Job: join a robot's foot to its ankle so that the foot can roll ±22°. Datum: the ankle centre, y toward the heel, z up.

- Below: a force sensor with its top at z = −52 and M5 threads at (±24, ±11).
- The roll axis is y. Two ball bearings, 12 × 28 × 8, have their outer faces at y = ±35. A cross that reaches to y = ±23 turns between them.
- The shin's fork ends stand at x = 24 to 35 on both sides, rounded to 20 mm, and pitch 50° up and 30° down.
- A heel post, 40 wide, stands at z = −43 from y = 60 to 87, with M6 screws from above at (±8, 78).
- A sensor cable goes down at (0, 43) through a bush for an 11 mm hole.

On tiptoe the bearings press down with 2.7 kN together, while the post pulls up with 1.8 kN. Dry halls; 200 a year.

Both bearing seats must share one axis, parallel to the sensor's face, so base and ears are milled from one block of 7075-T6.

The base is 9 mm thick, which fills the height between sensor and heel post. Its worst section is the row of sensor screws at y = 11. The post's 1.8 kN × 67 mm, less the rear bearing's 1.35 kN × 20 mm, leaves 94 N m on about 63 mm of width, or 110 MPa. It narrows toward the heel. The post's M6 threads use the full 9 mm.

Each ear is 11 mm thick and stands from y = 24 to 35, 1 mm clear of the cross. At 38 mm wide it leaves 5 mm to the shin's fork on each side, and 5 mm of wall round the bearing. The gap to the fork shrinks as the foot rolls, and at full pitch and full roll together it is almost gone, so the controller must keep out of that corner.

The bearings are pressed in from outside, 8 mm deep, against a 3 mm lip with a 24 mm hole.

The part in CadQuery (millimetres):

```python
"""Ankle bracket. Stands on the foot's force sensor, with the two roll bearings."""

import math
import cadquery as cq

LEAD_IN = 0.5  # the chamfer of each seat
N6 = 0.01
SCREW_CLEAR = 5.5
SMALL_WAY = 11


def polar(r, a, at=(0, 0)):
    return (at[0] + r * math.cos(a), at[1] + r * math.sin(a))


GUARD_TAB = 35
ANKLE_ARM = 78
ANKLE_GAP = 24
ANKLE_OUTSIDE = GUARD_TAB
FOOT_SENSOR_TOP, BRACKET_TOP = -52, -43
SENSOR_SCREWS = [(24, 11), (-24, 11), (-24, -11), (24, -11)]
HEEL_SCREWS = [(8, ANKLE_ARM), (-8, ANKLE_ARM)]
FOOT_WAY = 43  # the force sensor's cable comes up here

seat, width, ear = 28, 8, 19  # 6001 bearing

# The base's straight sides are tangent to a waist circle and to the heel's corners
waist, heel_r = 38, 8
heel = (20, ANKLE_ARM + 2)
low = math.atan2(-ANKLE_OUTSIDE, ear) + math.acos(waist / math.hypot(ear, ANKLE_OUTSIDE))
high = math.atan2(heel[1], heel[0]) - math.acos((waist - heel_r) / math.hypot(*heel))

base = (
    cq.Workplane("XY", origin=(0, 0, FOOT_SENSOR_TOP))
    .moveTo(0, -ANKLE_OUTSIDE)
    .lineTo(ear, -ANKLE_OUTSIDE)
    .lineTo(*polar(waist, low))
    .threePointArc(polar(waist, (low + high) / 2), polar(waist, high))
    .lineTo(*polar(heel_r, high, heel))
    .threePointArc(polar(heel_r, (high + math.pi / 2) / 2, heel), (heel[0], heel[1] + heel_r))
    .lineTo(0, heel[1] + heel_r)
    .mirrorY()
    .extrude(BRACKET_TOP - FOOT_SENSOR_TOP)
)
for diameter, places in (
    (SCREW_CLEAR, SENSOR_SCREWS),
    (6, HEEL_SCREWS),
    (SMALL_WAY, [(0, FOOT_WAY)]),
):
    base = base.faces(">Z").workplane(origin=(0, 0, 0)).pushPoints(places).hole(diameter)

# One ear, with its bearing seat open to the outside
bearing_ear = (
    cq.Workplane("XZ")
    .workplane(offset=ANKLE_GAP)
    .moveTo(-ear, BRACKET_TOP)
    .lineTo(ear, BRACKET_TOP)
    .lineTo(ear, 0)
    .threePointArc((0, ear), (-ear, 0))
    .close()
    .extrude(ANKLE_OUTSIDE - ANKLE_GAP)
    .faces("<Y")
    .workplane(origin=(0, 0, 0))
    .cboreHole(seat - 4, seat - N6, width)
    .faces("<Y")
    .edges("%CIRCLE")
    .edges(cq.selectors.RadiusNthSelector(0))
    .chamfer(LEAD_IN)
)

result = base.union(bearing_ear).union(bearing_ear.mirror("XZ"))
```
